Between a cabinet's wall and its lid there is a gap to close against dripping water and dust, all the way round.

The wall's top edge is 1.5 mm thick. Its outer face follows a rectangle of 390 x 750 mm with 30 mm corners, and the lid has the same outline. Posts inside hold the lid's flat underside 2.0 mm above the wall's edge. At seven places a block stands against the wall's inner face. Each leaves a passage 5 mm deep from that face and 3.5 mm high below the lid.

The lid is lifted off for larger repairs, and the seal should come away with it undamaged. Quantity: 20 a year.

With the gap fixed at 2 mm, foam 3 mm thick is squeezed by a third, enough to take up a wavy sheet edge.

The wall's edge is only 1.5 mm thick, so a strip of that width would hardly stick and could slip off it. I make it 6 mm wide, measured inward from the outline. The wall presses on its outer part, and 4.5 mm lies free inside. That passes the blocks' 5 mm passages, and the uncut 3 mm height clears their 3.5.

It is cut as one closed ring from closed-cell sheet, so no joint faces the weather and no water soaks through. The adhesive side goes on the lid, which carries the seal along when it is lifted.

The model, in CadQuery:

```python
"""Lid seal. As cut"""

import cadquery as cq

LID_TOP = 690
CABINET_X = (-218, 172)
CABINET_WIDTH = 750
CABINET_CORNER = 30
LID = 12
CABINET_MID, CABINET_LENGTH = sum(CABINET_X) / 2, CABINET_X[1] - CABINET_X[0]
LID_SEAL = (6, 3)


def cabinet_block(z, height, grow=0):
    return (
        cq.Workplane("XY", origin=(CABINET_MID, 0, z))
        .rect(CABINET_LENGTH + 2 * grow, CABINET_WIDTH + 2 * grow)
        .extrude(height)
        .edges("|Z")
        .fillet(CABINET_CORNER + grow)
    )


width, thick = LID_SEAL
seal = cabinet_block(LID_TOP - LID - thick, thick).cut(cabinet_block(LID_TOP - LID - thick, thick, -width))

result = seal
```
